The electronics bay of a six-armed spraying drone needs a light floor that keeps spray out, carries live leads and ties the arm hinges together, each of which pulls outward with 2.2 kN. From the centre, with x along the first arm and the others every 60 degrees, each hinge brings M4 screws at (244, ±18.5), 5 mm dowels at (237.4, ±22.8) and an arm that folds down past a wall at x = 254. Two beams take M4 screws at x = ±45, ±155 and ±187, y = ±91; four leg holders centred on (±114.3, ±91) take M4 at ±11 by ±16; the power board takes M3 at (±57, ±21), two antennas M6 at (±218, 0), two cable grommets 14 mm at (±100, -125), and three posts have 6.4 mm spigots at (72, -214) and every 120 degrees from there; we build 100 a year.

This floor works mainly in its own plane, so a flat sheet is enough. I choose 3 mm phenolic laminate: it insulates under the live leads, stands washing, and is routed with all its holes in one setting, without a tool to pay for.

The outline is a hexagon 468 mm across its flats. Its corners are cut off 253.5 mm from the centre, 0.5 mm behind the hinge walls, so the folding arms pass them. There are no lightening windows, because spray would come in.

The dowel holes are 5.05 mm and the M4 holes 4.5 mm, so the dowels take the pull before the screws do. Two dowels at 2.2 kN press on the sheet with 73 MPa (2,200 / (2 x 5 x 3)), and they sit about 16 mm from the edge, which guards against tearing out. The post holes are 6.5 mm, a close fit that locates the spigots.

CAD program (CadQuery, mm):

```python
"""Lower plate."""

import math
import cadquery as cq

ARMS = 6
PIVOT_R, PIVOT_Z = 261, 692  # the fold pins
PLATE_T = 3
DECK_Z = PIVOT_Z - 3  # top of the lower plate
PLATE_APOTHEM = 234
RAIL_APOTHEM = 227
RAIL_T = 6
POST_AT = (72, -214)
POST_SPIGOT = 6.4
BEAM_SCREWS_X = (45, 155, 187)
WALL_FACE = -7
WING_T = 8
FRAME_SCREW = (-17, 18.5)
FRAME_DOWEL_D, FRAME_DOWEL_ALONG = 5, 99
PLATE_RELIEF = 0.5  # the plate's cut corners stand this far behind the hinge walls, clear of the folding arms
SKID_X = 360
SKID_D = 22
LEG_Y = 91
LEG_SPLAY = 20
HOLDER_SCREWS = [(x, y) for x in (-11, 11) for y in (-16, 16)]
BOARD_SCREW = (57, 21)
ANTENNA_X = 218
GROMMET_AT = (100, -125)
GROMMET_D = 14
CLEAR = {2.5: 2.9, 3: 3.4, 4: 4.5, 5: 5.5, 6: 6.6}
SIDES = (-1, 1)


def sin(a):
    return math.sin(math.radians(a))


def cos(a):
    return math.cos(math.radians(a))


def turned(p, a):
    return p[0] * cos(a) - p[1] * sin(a), p[0] * sin(a) + p[1] * cos(a)


def cut_hexagon(apothem, reach):
    """A hexagon whose corners point along the arms, cut off at reach."""
    half = (apothem - reach * cos(30)) / sin(30)
    return [turned((reach, s * half), 60 * k) for k in range(ARMS) for s in SIDES]


def on_rail(apothem, along):
    """A point of the rail beside a hinge, in the hinge's plan."""
    x, y = turned((apothem, -along), 30)
    return x - PIVOT_R, y


def leg_x(z):
    return SKID_X - (z - SKID_D / 2) * sin(LEG_SPLAY) / cos(LEG_SPLAY)


FRAME_SCREWS = [turned((PIVOT_R + FRAME_SCREW[0], s * FRAME_SCREW[1]), 60 * k) for k in range(ARMS) for s in SIDES]
FRAME_DOWEL = on_rail(RAIL_APOTHEM - RAIL_T - WING_T / 2, FRAME_DOWEL_ALONG)
FRAME_DOWELS = [turned((PIVOT_R + FRAME_DOWEL[0], s * FRAME_DOWEL[1]), 60 * k) for k in range(ARMS) for s in SIDES]
POSTS = [turned(POST_AT, 120 * k) for k in range(3)]
BEAM_SCREWS = [(sx * x, sy * LEG_Y) for x in BEAM_SCREWS_X for sx in SIDES for sy in SIDES]
BOARD_SCREWS = [(sx * BOARD_SCREW[0], sy * BOARD_SCREW[1]) for sx in SIDES for sy in SIDES]
LEG_TOPS = [(sx * leg_x(DECK_Z - PLATE_T), sy * LEG_Y) for sx in SIDES for sy in SIDES]
LEG_SCREWS = [(x + u, y + v) for x, y in LEG_TOPS for u, v in HOLDER_SCREWS]


def make_lower_plate():
    """The closed floor of the electrics' bay."""
    return (
        cq.Workplane("XY")
        .polyline(cut_hexagon(PLATE_APOTHEM, PIVOT_R + WALL_FACE - PLATE_RELIEF))
        .close()
        .extrude(PLATE_T)
        .edges("|Z")
        .fillet(2)
        .faces(">Z")
        .workplane(origin=(0, 0, PLATE_T))
        .pushPoints(FRAME_SCREWS + BEAM_SCREWS + LEG_SCREWS)
        .hole(CLEAR[4])
        .pushPoints(FRAME_DOWELS)
        .hole(FRAME_DOWEL_D + 0.05)
        .pushPoints(BOARD_SCREWS)
        .hole(CLEAR[3])
        .pushPoints([(s * ANTENNA_X, 0) for s in SIDES])
        .hole(CLEAR[6])
        .pushPoints([(s * GROMMET_AT[0], GROMMET_AT[1]) for s in SIDES])
        .hole(GROMMET_D)
        .pushPoints(POSTS)
        .hole(POST_SPIGOT + 0.1)
    )


result = make_lower_plate()
```
